The linear drive of a powered knee brace hangs from a pin that this post holds off the thigh; five posts a year, indoors. From the bracket's face under the pin, with x up the bracket, which leans 15° back from the limb, the post stands on four M5 threads at x ±14, y ±11.5 mm. The pin is a shoulder screw, 8 mm with a 20 mm shoulder and M6 x 11 thread, and carries a 12 mm thick lug with its middle 28.5 mm above the face and 0.3 mm of end play. Peak force is 1,160 N along the drive, whose line runs 16 to 28° off x as the knee bends. M4 screw heads, 7.6 mm across, stand at x 26 and -31, y ±12.5, and 10 mm below the pin the drive's head swings past, 15 mm above the face and farther forward only 8 mm.

The force acts 28.5 mm above the face and tips the post with 33 N m. The foot is 42 mm along x, as long as the M4 heads allow, and 36 mm across. Its screws stand 28 mm apart along x and 23 mm across. With the pull 28° off x the most loaded one takes about 860 N, little for an M5 screw.

Above the 6 mm foot a rib 15 mm thick runs across the full width, up to 13 mm, just under the passing drive. Only a 14 mm boss goes on to 22.5 mm, where the lug begins. At the boss's root the stress is about 69 MPa, little for 7075-T6, which keeps the post light.

The pin's shoulder is sunk 7.7 mm into the boss. So the steel shoulder takes the bending rather than the M6 thread, and 12.3 mm is left for the lug. Foot, rib, boss and pin seat are milled upright in one set-up, then anodised.

The part in CadQuery (millimetres):

```python
"""Thigh post."""

import cadquery as cq

LEAD_IN = 0.3
BAR_T = 8
BAR_FACE = 61.5
SUNK_HOLE, SUNK_HEAD = 5.3, 11.2  # for M5 countersunk screws to ISO 10642
THIGH_BAR_SET = 28
BRACKET_T = 2
POST_W = 36
POST_FOOT = 42
POST_FOOT_T = 6
POST_RIB = 15
POST_SCREWS = [(x, y) for x in (-14, 14) for y in (-11.5, 11.5)]
TOP_PIN = (-128, 28, 325)
THIGH_PAD_X = -BAR_FACE - THIGH_BAR_SET
BRACKET_TOP = BAR_T + BRACKET_T
PIN_D = 8
PIN_SHOULDER = 20
LUG_T = 12
LUG_END_PLAY = 0.3  # between the post and the pin's head
THIGH_POST = (THIGH_PAD_X - BRACKET_TOP - TOP_PIN[0] - LUG_T / 2, 14, 9.5, PIN_SHOULDER - LUG_T - LUG_END_PLAY)


def make_post(height, boss_d, boss_h, seat):
    """A wide foot that is screwed down on the bracket's face, a rib across it, and a boss that holds the pin by its shoulder."""
    foot = cq.Workplane("XY").rect(POST_FOOT, POST_W).extrude(POST_FOOT_T).edges("|Z").fillet(3)
    rib = cq.Workplane("XY").rect(POST_RIB, POST_W).extrude(height - boss_h).edges("|Z").fillet(1.5)
    boss = cq.Workplane("XY").circle(boss_d / 2).extrude(height)
    return (
        foot.union(rib)
        .union(boss)
        .copyWorkplane(cq.Workplane("XY", origin=(0, 0, POST_FOOT_T)))
        .pushPoints(POST_SCREWS)
        .cskHole(SUNK_HOLE, SUNK_HEAD, 90)
        .faces(">Z")
        .workplane()
        .cboreHole(6, PIN_D, seat)
        .faces(">Z")
        .edges(cq.selectors.RadiusNthSelector(0))
        .chamfer(LEAD_IN)
    )


result = make_post(*THIGH_POST)
```
